- Carries a holding brake's friction disc on a motor shaft and lets it slide along.
- Datum: the shaft's shoulder, z = 0, rearward positive.
- Shaft seat 25.04 mm, z = 0 to 20, with a circlip behind. A key 8 x 7 x 18, centred at z = 10, stands 3 mm proud.
- Friction disc, z = 15.1 to 21.1: 36 internal involute teeth, module 1.5, 20 degrees, tip circle 51.1 mm, spaces up to 2.56 mm wide on the pitch circle. The teeth start at z = 15.6, where a 1.5 mm chamfer opens their mouth to 54.1 mm.
- A fixed plate with a 59 mm bore lies just ahead of the disc.
- The hub is pushed through that plate into the disc unseen. Three 8 mm sleeves on an 89 mm circle surround the disc's 79 mm rim; between two of them it may sit 2.1 mm off centre.
- Holds 23 N m. Dry, hot, inside the motor.
- 3,000 a year.

The teeth must pass a 59 mm bore and still fill the disc's spaces. A standard module 1.5 wheel with 36 teeth has a 57 mm tip circle, which leaves 1 mm a side.

Only the rear 10 mm carries teeth. The front 10 mm is a 40 mm collar that reaches forward to the shaft's shoulder. It lies below the 50.25 mm tooth root, so the hob runs out freely.

The rear ends of the teeth are chamfered by 4 mm, down to 49 mm. The mouth of the disc's teeth is 54.1 mm, so a chamfer of 1.5 mm, which ends at 54 mm, would catch the disc only within 0.05 mm of centre, and the disc can stray 2.1 mm. The 49 mm end enters a disc that sits up to (54.1 − 49) / 2 = 2.55 mm off, and centres it while the brake is held open. On the pitch circle 1.85 mm of tooth stays in mesh, with about 4.4 mm² of flank on each tooth; 23 N m puts 852 N / (36 × 4.4 mm²) = 5.4 MPa on the disc's teeth, which is light.

The teeth are 2.26 mm thick on the pitch circle, which leaves the play that the disc needs to slide.

The hub is C45, turned from a slug, broached and hobbed. Its 25 mm bore shrinks onto the seat with 0.04 mm of grip. If the key alone carried 23 N m, its side would see 1,840 N / (3 × 10 mm) = 61 MPa.

The model, in build123d:

```python
"""Brake hub."""

import math
from build123d import *

HUB_SEAT_D = 25
KEY = (8, 7, 18)
MODULE, TEETH, BACKLASH = 1.5, 36, 0.1  # BACKLASH is taken off each tooth's thickness on the pitch circle
TEETH_LEAD = 4  # chamfer on the rear ends of the teeth, to below their root; it catches a disc that sits 2.1 off centre
HUB_L = 20
HUB_TEETH_L = 10
HUB_COLLAR_D = 40
HUB_KEYWAY = 15.8


def polar(r, angle):
    return r * math.cos(math.radians(angle)), r * math.sin(math.radians(angle))


def section(outline):
    """Half section for a revolve about z, from (diameter, z) or (diameter, z, corner radius)."""
    with BuildSketch(Plane.XZ) as half:
        Polygon(*[(p[0] / 2, p[1]) for p in outline], align=None)
        for d, z, r in (p for p in outline if len(p) == 3):
            fillet(half.vertices().sort_by_distance((d / 2, z, 0))[0], r)
    return half.sketch


def toothed(root_d, tip_d, thickness):
    """Involute teeth of 20 degrees, that thick on the pitch circle."""
    pitch_r = MODULE * TEETH / 2
    base_r = pitch_r * math.cos(math.radians(20))
    involute = lambda r: math.degrees(math.tan(a := math.acos(min(base_r / r, 1))) - a)
    half = lambda r: math.degrees(thickness / 2 / pitch_r) + involute(pitch_r) - involute(r)
    radii, step = (root_d / 2, pitch_r, tip_d / 2), 360 / TEETH
    with BuildSketch() as wheel:
        with BuildLine():
            for a in (k * step for k in range(TEETH)):
                up, down = ([polar(r, a + side * half(r)) for r in radii] for side in (-1, 1))
                ThreePointArc(*up)
                ThreePointArc(up[-1], polar(radii[-1], a), down[-1])
                ThreePointArc(*down[::-1])
                ThreePointArc(down[0], polar(radii[0], a + step / 2), polar(radii[0], a + step - half(radii[0])))
        make_face()
    return wheel.sketch


HUB_D = MODULE * (TEETH + 2)

collar = HUB_L - HUB_TEETH_L
with BuildPart() as hub:
    extrude(toothed(MODULE * (TEETH - 2.5), HUB_D, math.pi * MODULE / 2 - BACKLASH), amount=HUB_L)
    revolve(section([(HUB_SEAT_D + 1, 0), (HUB_COLLAR_D, 0), (HUB_COLLAR_D, collar), (HUB_D + 2, collar), (HUB_D + 2, HUB_L - TEETH_LEAD - 1), (HUB_D - 2 * TEETH_LEAD, HUB_L),
                     (HUB_SEAT_D + 0.6, HUB_L), (HUB_SEAT_D, HUB_L - 0.3), (HUB_SEAT_D, 0.5)]), Axis.Z, mode=Mode.INTERSECT)
    with BuildSketch():
        Rectangle(HUB_KEYWAY, KEY[0], align=(Align.MIN, Align.CENTER))
    extrude(amount=HUB_L, mode=Mode.SUBTRACT)

result = hub.part
```
